A drilled airway in a spray gun's body starts at the outer skin, crosses the air valve's bore and carries on upward. The first stretch is only there to let the drill in and has to be closed for good.

- The hole is reamed to 4.4 mm. It runs 4.8 mm from the skin (datum) to the wall of the 7 mm valve bore. The skin is round there, 8.3 mm in radius about the bore's axis; the datum is where the hole's axis meets it.
- Nothing may project into the valve bore, where air flows.
- The body is aluminium 6061-T6.
- Air pressure reaches 7 bar. The gun is wiped with paint thinner.
- It is never removed, and should go in with one simple stroke.
- 20,000 are needed a year.

At 7 bar the air pushes on 15.2 mm² with only 10.6 N, so friction can hold the plug and no thread is needed. I make it 4.43 mm across, 0.03 mm over the hole, and press it in.

It is aluminium 6061-T6 like the body, so both expand alike and the fit doesn't slacken as the gun warms. No rubber or sealant is exposed to thinner.

The length is 4.4 mm. Pressed in to 0.1 mm below the datum, it ends 0.3 mm short of the valve bore. The last 0.6 mm tapers by 0.2 mm on the radius to lead it into the hole. It is a plain turned piece, parted from bar.

At the hole's two sides the round skin lies 8.3 − √(8.3² − 2.2²) = 0.3 mm below the datum. The plug's flat end therefore stands 0.2 mm out of the skin there. A plain end would put a sharp rim on a tool that is held and wiped by hand, so the rim has a 0.2 mm chamfer, which reaches down to the skin. That leaves 4.4 − 0.6 − 0.2 = 3.6 mm at full diameter, which grips and seals all round.

CAD program (FreeCAD, mm):

```python
"""Passage plug."""

import FreeCAD as App
import Part
from FreeCAD import Vector

PRESS = 0.03
AIRWAY_D = 4.4
CHAMFER = 0.2  # on the outer rim, which stands out of the round skin at two sides

r = (AIRWAY_D + PRESS) / 2

# A half section of (radius, z) corners, revolved about Z.
corners = [(0, 0), (r - CHAMFER, 0), (r, CHAMFER), (r, 3.8), (r - 0.2, 4.4), (0, 4.4), (0, 0)]
section = Part.Face(Part.makePolygon([Vector(x, 0, z) for x, z in corners]))
result = section.revolve(Vector(0, 0, 0), Vector(0, 0, 1), 360)

Part.show(result)
```
